A swimmer must be able to stop our robot by hand. Pulling this key from the tail opens a reed switch and cuts the drives.

Heights run outward along the tail's axis.
- The key's well is Ø44, with its floor at 38 and its mouth flush with the tail's end at 44.
- A magnetic steel plug stands in the middle, Ø23, with its top at 40.5.
- A Ø15 × 2 mm magnet, bonded into the key, rests on that plug and pulls with about 18 N. Its field also works the switch behind the well, so the key mustn't divert it.
- A depth sensor opens into the well's floor and needs water at all times.

The key should lie flush, so that weed can't catch it, yet come out with one wet thumb at 10 to 15 N. It lives in fresh or pool water. Ten a year.

A flush key offers nothing to grip, so it must tip. It is a plain disc held only at its middle: a thumb near the rim rocks it over the magnet's edge, and the far side rises.

With the push 20 mm from the centre and the edge at 7.5 mm, it takes 18 × 7.5 / 12.5 = 11 N. That is to be tried with the real magnet. The disc is only 1.5 mm thick, so 4.5 mm of well stays open under its rim for the tilt.

A Ø18 boss holds the magnet in a Ø15.1 seat, 1.7 mm deep. The magnet stands out by 0.3 mm, so it and not the boss meets the steel.

The disc is Ø43.7. The 0.15 mm gap all round lets water through to the sensor.

The material is 6061, anodised: it doesn't divert the field, and it stands the water. Every face is round, so it is turned from bar.

CAD program (FreeCAD, mm):

```python
"""Stop key. The robot runs only while this sticks in the tail, flush with its end. A thumb's push of about 11 N near its rim tips it over the magnet's edge,
and it comes out by the side that rises. Water reaches the depth sensor through the gap round it."""

import FreeCAD as App
import Part
from FreeCAD import Vector

LEAD_IN = 0.3
TAIL_L = 44
WELL_D, WELL_FLOOR = 44, 38  # the stop key's seat
PLUG_HEAD_T = 2.5
MAGNET_T = 2
MAGNET_SEAT_D = 15.1
MAGNET_AT = WELL_FLOOR + PLUG_HEAD_T
WELL_PLAY, WELL_EDGE, MAGNET_BOSS_D = 0.3, 0.2, 18  # the stop key lies flush with the tail's end


def outline(points):
    """A closed face through points (x, z) on the XZ plane."""
    corners = [Vector(x, 0, z) for x, z in points]
    return Part.Face(Part.makePolygon(corners + corners[:1]))


rim, boss, seat = (WELL_D - WELL_PLAY) / 2, MAGNET_BOSS_D / 2, MAGNET_SEAT_D / 2
foot, under = MAGNET_AT + WELL_PLAY, MAGNET_AT + MAGNET_T
key = outline([(0, TAIL_L), (rim - WELL_EDGE, TAIL_L), (rim, TAIL_L - WELL_EDGE), (rim, under + LEAD_IN), (rim - LEAD_IN, under), (boss + 1, under),
               (boss, foot), (seat + LEAD_IN, foot), (seat, foot + LEAD_IN), (seat, under), (0, under)]).revolve(Vector(0, 0, 0), Vector(0, 0, 1), 360)

result = key
Part.show(result)
```
